We need the last gear in the drive of an indexing table. It turns the cam that moves the plate, and also passes on the cam's thrust. Datum: the cam's axis and the face of its flange.
- Cam: 50.03 mm seat in front of a 100 mm flange, with a key 8x7x20 centred at 13 mm.
- Pinion: 14 teeth, module 2, 20°, shifted by +0.3 module; axis 72 mm away, teeth from -1 to 27 mm. The cam must turn once for 4.14 turns of the pinion.
- Torque: 109 N m at 50 rpm, 240 N m when the motor starts.
- A needle thrust cage without rings, 60 x 85 mm, runs against this part at 25 mm and loads it with 5.9 kN.
- An axial error of 0.01 mm turns the plate by 20 arc seconds.
- Cam and gear slide in together through a 124 mm bore.
- It dips in gear oil; 400 are built a year.

The ratio asks for 14 × 4.14 = 58 teeth. They are shifted by -0.3 module, which balances the pinion's shift and keeps the 72 mm between axes. The tips then measure 118.8 mm and pass the 124 mm bore.

At the motor's start the teeth carry 240 / 0.058 = 4.1 kN. They are 25 mm wide, the full length between flange and thrust cage, and the pinion overlaps them at both ends.

The outer face doubles as the needles' race. Beyond the keyway it is unbroken out to the tooth roots at 109.8 mm, far outside the 85 mm cage, so no separate race is needed. Teeth and race both want a hard skin on a tough core: 16MnCr5, turned from tube, broached, hobbed and case hardened.

Bore and both faces are ground afterwards, because an axial error would shift the stations. The 50 mm bore is a 0.03 mm press fit, backed up by the key. The keyway's corners have a 0.5 mm radius against cracks in the hardened steel.

CAD program (build123d, mm):

```python
"""Cam gear. It lies along z: the face of the cam's flange is at z = 115, the race of the thrust cage at z = 140."""

import math
from build123d import *

CAM_MODULE = 2
CAM_TEETH = 58
PINION_SHIFT = 0.3
CAM_GEAR = (CAM_MODULE, CAM_TEETH, -PINION_SHIFT)
PRESSURE_ANGLE, BACKLASH = 20, 0.08
BREAK = 0.3
SEAT_CHAMFER = 0.8
UNDERCUT, UNDERCUT_SIZES = "undercut", (2.5, 0.3, 0.6, 15)  # DIN 509 E0.6x0.3: width, depth, radius, run-out angle
CAM_GEAR_X = (115, 140)
CAM_GEAR_BORE = 50
CAM_KEY = (8, 7, 20)
KEYWAY, KEYWAY_R = {5: (3, 2.3, 0.4), 6: (3.5, 2.8, 0.4), 8: (4, 3.3, 0.4)}, 0.5  # depth in shaft and hub, the key's chamfer; roots in hardened steel


def polar(r, angle):
    return r * math.cos(math.radians(angle)), r * math.sin(math.radians(angle))


def half_section(*points):
    """A closed outline of (radius, z) or (radius, z, fillet), to be revolved about z."""
    with BuildSketch(Plane.XZ) as sketch:
        Polygon(*[point[:2] for point in points], align=None)
        for r, z, radius in [point for point in points if len(point) == 3]:
            fillet(sketch.vertices().sort_by_distance((r, z))[0], radius)
    return sketch.sketch


def turned(*corners):
    """The outline of a turned piece from its square corners, anticlockwise: (radius, z, how the corner is finished).
    A size chamfers an outside corner and rounds an inside one, a pair of sizes is a lead-in, and UNDERCUT relieves a ground seat."""
    points = []
    for before, (r, z, how), after in zip(corners[-1:] + corners[:-1], corners, corners[1:] + corners[:1]):
        back, on = (Vector(other[0] - r, other[1] - z).normalized() for other in (before, after))
        across, along = round(back.X + on.X), round(back.Y + on.Y)
        if how == UNDERCUT:
            width, depth, radius, angle = UNDERCUT_SIZES
            floor = r - across * depth
            new = [(r, z + along * width), (floor, z + along * (width - depth / math.tan(math.radians(angle)))), (floor, z, radius)]
        elif not how:
            new = [(r, z)]
        elif back.cross(on).Z > 0:
            new = [(r, z, how)]
        else:
            wide, long = how if isinstance(how, tuple) else (how, how)
            new = [(r, z + along * long), (r + across * wide, z)]
        points += [point for point in (new if abs(back.Y) > abs(back.X) else new[::-1]) if not points or math.dist(point[:2], points[-1][:2]) > 1e-6]
    return points


def turned_ring(bore, outside, start, end, inner=BREAK, outer=BREAK):
    return turned((bore / 2, start, inner), (outside / 2, start, outer), (outside / 2, end, outer), (bore / 2, end, inner))


def panel(u, v, radius=0):
    """A rectangle between two pairs of coordinates."""
    with BuildSketch() as sketch:
        Polygon((u[0], v[0]), (u[1], v[0]), (u[1], v[1]), (u[0], v[1]), align=None)
        if radius:
            fillet(sketch.vertices(), radius)
    return sketch.sketch


def keyway_reach(key, d):
    return d / 2 + KEYWAY[key[0]][1]


def keyway(key, d, start, end, root=0):
    """The room of a broached keyway on the +x side of a bore."""
    with BuildPart() as way:
        with BuildSketch(Plane.XY.offset(start)):
            add(panel((0, keyway_reach(key, d)), (-key[0] / 2, key[0] / 2), root))
        extrude(amount=end - start)
    return way.part


def tip_diameter(module, teeth, shift=0):
    return module * (teeth + 2 + 2 * shift)


def tooth_gaps(start, end, module, teeth, shift=0, angle=PRESSURE_ANGLE, backlash=BACKLASH):
    """The rooms that a hob cuts between involute teeth, one of which stands on +x."""
    pressure, pitch_r = math.radians(angle), module * teeth / 2
    base_r, root_r, outer_r = pitch_r * math.cos(pressure), pitch_r + module * (shift - 1.25), pitch_r + module * (shift + 1.1)
    thickness = module * (math.pi / 2 + 2 * shift * math.tan(pressure)) - backlash

    def half_gap(r):
        roll = math.acos(min(base_r / r, 1))
        return 180 / teeth - math.degrees(thickness / 2 / pitch_r + math.tan(pressure) - pressure - math.tan(roll) + roll)

    start_r = max(base_r, root_r)
    radii = [start_r + (outer_r - start_r) * (k / 5) ** 1.5 for k in range(6)]
    with BuildPart() as gap:
        with BuildSketch(Plane.XY.offset(start)):
            with BuildLine():
                for side in (-1, 1):
                    Spline([polar(r, side * half_gap(r)) for r in radii])
                    if root_r < base_r:
                        Line(polar(root_r, side * half_gap(root_r)), polar(base_r, side * half_gap(root_r)))
                for r in (root_r, outer_r):
                    CenterArc((0, 0), r, -half_gap(r), 2 * half_gap(r))
            make_face()
        extrude(amount=end - start)
    return [Rot(0, 0, 360 * (k + 0.5) / teeth) * gap.part for k in range(teeth)]


def cam_gear_outline():
    return turned_ring(CAM_GEAR_BORE, tip_diameter(*CAM_GEAR), *CAM_GEAR_X, inner=SEAT_CHAMFER, outer=0.5)


with BuildPart() as gear:
    revolve(half_section(*cam_gear_outline()), Axis.Z)
    add(tooth_gaps(*CAM_GEAR_X, *CAM_GEAR), mode=Mode.SUBTRACT)
    add(keyway(CAM_KEY, CAM_GEAR_BORE, *CAM_GEAR_X, KEYWAY_R), mode=Mode.SUBTRACT)

result = gear.part
```
